- Closes the open top of a luggage rack's upright, where hands and suitcases brush past.
- Tube: 40 × 20 mm outside with 2 mm corner radii, bore 37.6 × 17.6 mm, polished stainless.
- The end is cut at 19.5° to square, sloping along the 40 mm side.
- The bore varies a little from one batch of tube to the next.
- It must go in by hand press after polishing and stay in without glue.
- No load beyond knocks. Indoors, wiped with cleaning agents.
- Two per rack, 10,000 a year.

A soft, tough plastic suits knocks and a press fit, and 10,000 a year pays for a small mould, so this is injection-moulded LDPE.

The head follows the slanted outline of the tube and covers its cut edge. It is crowned, 8 mm high in the middle, 3.3 mm at the upper end of the slope and 4.6 mm at the lower, with 1.5 mm blends for hands and luggage.

The shank is 16 mm long and stands at least 0.3 mm clear of the bore on every side. Twelve small ribs do the gripping. They measure 0.6 mm over the bore at the shoulder and crush to suit each tube, and their tapered tips lead them in. The cap is cored from below, leaving 2 mm under the crown and 1.5 mm at the top of the shank, which avoids sink marks. The shank has 1° of draft.

CAD program (FreeCAD, mm):

```python
"""Upright cap."""

from math import cos, radians, tan

import FreeCAD as App
import Part
from FreeCAD import Vector

SIDES = (-1, 1)
LEG_W, LEG_T, LEG_R, WALL = 40, 20, 2, 1.2  # the upright's tube
LEAN = 39  # of the legs, from plumb
KNEE_MITRE = LEAN / 2
CAP_H, CAP_END_H, CAP_INSET, CAP_BLEND = 8, 3.5, 2, 1.5
CAP_RIM, RIM_INSET = 1.5, 0.05
CAP_WALL, CORE_BLEND = 2, 0.6
SHANK_L, SHANK_INSET, SHANK_WALL, DRAFT = 16, WALL + 0.3, 1.5, 1
RIB_R, RIB_L, RIB_PITCH, RIB_GRIP, RIB_DRAFT = 1, 14, 9, 0.3, 0.6  # crush ribs, 0.6 over the bore at the shoulder
RIB_X, RIB_Y = (size / 2 - WALL - RIB_R + RIB_GRIP for size in (LEG_T, LEG_W))
RIBS = [(RIB_X, (i - 1.5) * RIB_PITCH) for i in range(4)] + [(s * RIB_PITCH / 2, RIB_Y) for s in SIDES]


def mitre(z, angle):
    """The placement of a slanted cut across a leg tube."""
    return App.Placement(Vector(0, 0, z), App.Rotation(Vector(1, 0, 0), angle))


def slanted_block(angle, *levels):
    """A solid between outlines of a mitred tube end, each (z, inset)."""
    outlines = []
    for z, inset in levels:
        x = LEG_T / 2 - inset - LEG_R
        y = (LEG_W / 2 - inset) / cos(radians(angle)) - LEG_R
        corners = [
            Part.makeCircle(LEG_R, Vector(cx, cy, 0), Vector(0, 0, 1), start, start + 90)
            for cx, cy, start in ((x, y, 0), (-x, y, 90), (-x, -y, 180), (x, -y, 270))
        ]
        edges = []
        for corner, following in zip(corners, corners[1:] + corners[:1]):
            side = Part.makeLine(corner.Vertexes[-1].Point, following.Vertexes[0].Point)
            edges += [corner, side]
        outline = Part.Wire(edges)
        outline.Placement = mitre(z, angle)
        outlines.append(outline)
    return Part.makeLoft(outlines, True, True)


def blend_top(block, radius):
    """Fillet all edges of the block's cylindrical top."""
    solid = block.Solids[0]
    edges = [edge for face in solid.Faces if isinstance(face.Surface, Part.Cylinder) for edge in face.Edges]
    return solid.makeFillet(radius, edges)


def plug(angle, head, under_head):
    """A head on a ribbed shank that is pressed into the bore of a mitred 40 x 20 tube; cored out as far as under_head reaches."""
    taper = SHANK_L * tan(radians(DRAFT))
    inside = SHANK_INSET + SHANK_WALL
    core = slanted_block(angle, (SHANK_L, inside + taper), (-SHANK_L, inside - taper)).common(under_head)
    core = blend_top(core, CORE_BLEND)
    shank = slanted_block(angle, (0, SHANK_INSET), (-SHANK_L, SHANK_INSET + taper))

    tip = RIB_R - RIB_L * tan(radians(RIB_DRAFT))
    lead_in = Part.makeCone(tip / 4, tip, 2 * RIB_R, Vector(0, 0, -2 * RIB_R))
    rib = Part.makeCone(tip, RIB_R, RIB_L).fuse(lead_in)
    ribs = []
    for s in SIDES:
        turned = rib.rotated(Vector(0, 0, 0), Vector(0, 0, 1), 90 + 90 * s)  # keeps the seams inside the shank's wall
        for x, y in RIBS:
            ribs.append(turned.translated(Vector(s * x, s * y, s * y * tan(radians(angle)) + RIB_R - RIB_L)))
    return head.fuse(shank).multiFuse(ribs).cut(core)


def crown(angle, depth):
    """The cylinder that a cap's top lies on, or one that much deeper."""
    half, rise = LEG_W / 2 / cos(radians(angle)), CAP_H - CAP_END_H
    radius = (half**2 + rise**2) / (2 * rise)
    cylinder = Part.makeCylinder(radius - depth, 2 * LEG_T, Vector(0, 0, -LEG_T))
    across = App.Placement(Vector(0, 0, CAP_H - radius), App.Rotation(Vector(0, 1, 0), 90))
    cylinder.Placement = mitre(0, angle) * across
    return cylinder


angle = KNEE_MITRE

head = slanted_block(angle, (0, 0), (CAP_RIM, RIM_INSET), (2 * CAP_H, 2 * CAP_INSET)).common(crown(angle, 0))
head = blend_top(head, CAP_BLEND)

result = plug(angle, head, crown(angle, CAP_WALL))
Part.show(result)
```
